This is the upright body of a small oil diffusion pump. Oil vapour condenses on its inside and runs back to the boiler below. Heights are from its lower end.
- Lower end: joins a boiler cup, 57 mm outside, at up to 275 °C.
- Upper end, at 111 mm: joins a flange neck, 57 mm outside.
- Cooling fins with 57.1 mm bores slide over it, and two supports hollowed to the same diameter lie against its side. The lowest fin collar starts at 28 mm; the wall there may reach 100 °C.
- No more than 40 W may creep from boiler to fins.
- An exhaust pipe, 12.7 mm outside, enters one side at 15.3 mm and rises 3° outward.
- A nozzle 51.6 mm across stands inside; oil must run down past it.
- Loads: 1 bar from outside, and 7.7 N m from the pipe.
- High vacuum, silicone oil.
- 300 a year.

Heat decides the material. A 1.5 mm wall has 261 mm² of section, and over 28 mm with 175 K across it 304 stainless leaks 26 W. Aluminium would leak about 270 W.

The wall leaves a 54 mm bore, so oil has a 1.2 mm ring to run down beside the nozzle. One bar puts only about 2 MPa of hoop stress in it. The pipe's moment acts locally round its hole and needs a proof load.

I start from tube, face it to 111 mm and skim the outside to 57 mm on the lathe. Raw tube isn't round enough for the 0.05 mm gap all round that the fins' brazing needs. The ends stay plain and square for butt welds without crevices. The pipe's hole is 12.8 mm, drilled through one side only at the 3° slope. The surface is polished for vacuum.

The model, in build123d:

```python
"""Shell."""

from build123d import *

UP = (Align.CENTER, Align.CENTER, Align.MIN)
INLET_Z = 201
INLET_L = 11.5
FIT = 0.1
SHELL_D, SHELL_WALL = 57, 1.5
SHELL_BORE = SHELL_D - 2 * SHELL_WALL
SHELL_Z = 78.5
SHELL_L = INLET_Z - INLET_L - SHELL_Z
FORELINE_D = 12.7
FORELINE_Z, FORELINE_L, FORELINE_FALL = 93.7, 40.5, 3  # it falls toward the boiler
FORELINE = Location((-SHELL_BORE / 2, 0, FORELINE_Z), (0, FORELINE_FALL - 90, 0))


def tube(outside, bore, length):
    with BuildPart() as part:
        Cylinder(outside / 2, length, align=UP)
        Hole(bore / 2)
    return part.part


def foreline_section(*origin):
    """The plane across the foreline's middle, for a piece that stands at this origin."""
    return Plane(Pos(-Vector(origin)) * FORELINE).offset(FORELINE_L / 2)


with BuildPart() as part:
    add(tube(SHELL_D, SHELL_BORE, SHELL_L))
    with BuildSketch(foreline_section(0, 0, SHELL_Z)):
        Circle((FORELINE_D + FIT) / 2)
    extrude(amount=-SHELL_D / 2, mode=Mode.SUBTRACT)

result = part.part
```
